On the side of a toddler's toy, a knob is led along a winding slot. You design the knob.

- The slot is 9 mm wide, in a 9 mm panel.
- An 8 mm wooden stem comes through it from a button behind. The stem reaches 17 mm from the button's face, and the slider needs 1 mm of end play on the panel.
- Nothing else on the outer face comes within 25 mm of the stem's axis, anywhere along the slot.
- It must withstand a 90 N pull and a 0.34 N·m twist. If it ever comes off, it must not fit a 31.7 mm cylinder.
- Small fingers grip it, and mouths reach it.
- Two go on each toy: 40,000 a year.

Of the stem's 17 mm, the panel and the play use 10, so 7 mm is left for the knob. I bore a blind hole exactly 7 mm deep. The stem bottoms there, which sets the play without a gauge and keeps the knob from clamping the panel.

The hole is 8.1 mm wide for glue. A 90 N pull over π × 8 × 7 = 176 mm² is 0.5 MPa. With a knob 12 mm thick, 5 mm of wood covers the stem.

A hexagon gives fingers flats to hold. It measures 34.6 mm across them, too wide for the 31.7 mm cylinder, and its corners stay within 20 mm of the axis.

It is cut from beech strip and drilled in a jig. The corners have a 2 mm radius and the outer rim 1 mm. After tumbling it is painted, with the hole masked for the glue.

CAD program (OpenSCAD, mm):

```openscad
// Slider knob.

$fn = 96;

EDGE = 1;
KNOB_R = 20;
KNOB_T = 12;
KNOB_CORNER = 2;
STEM_HOLE = 8.1;
STEM_SEAT = 7;

eps = 0.01;

// Round post with a rounded top edge, one per corner of the knob
module corner_post() {
    rotate_extrude()
        polygon([
            [0, 0],
            [KNOB_CORNER, 0],
            for (a = [0 : 360 / $fn : 90])
                [KNOB_CORNER - EDGE + EDGE * cos(a), KNOB_T - EDGE + EDGE * sin(a)],
            [0, KNOB_T]
        ]);
}

module knob() {
    hull()
        for (i = [0 : 5])
            rotate(60 * i)
                translate([KNOB_R - KNOB_CORNER / cos(30), 0, 0])
                    corner_post();
}

module stem() {
    translate([0, 0, -eps])
        cylinder(d = STEM_HOLE, h = STEM_SEAT + eps);
}

difference() {
    knob();
    stem();
}
```
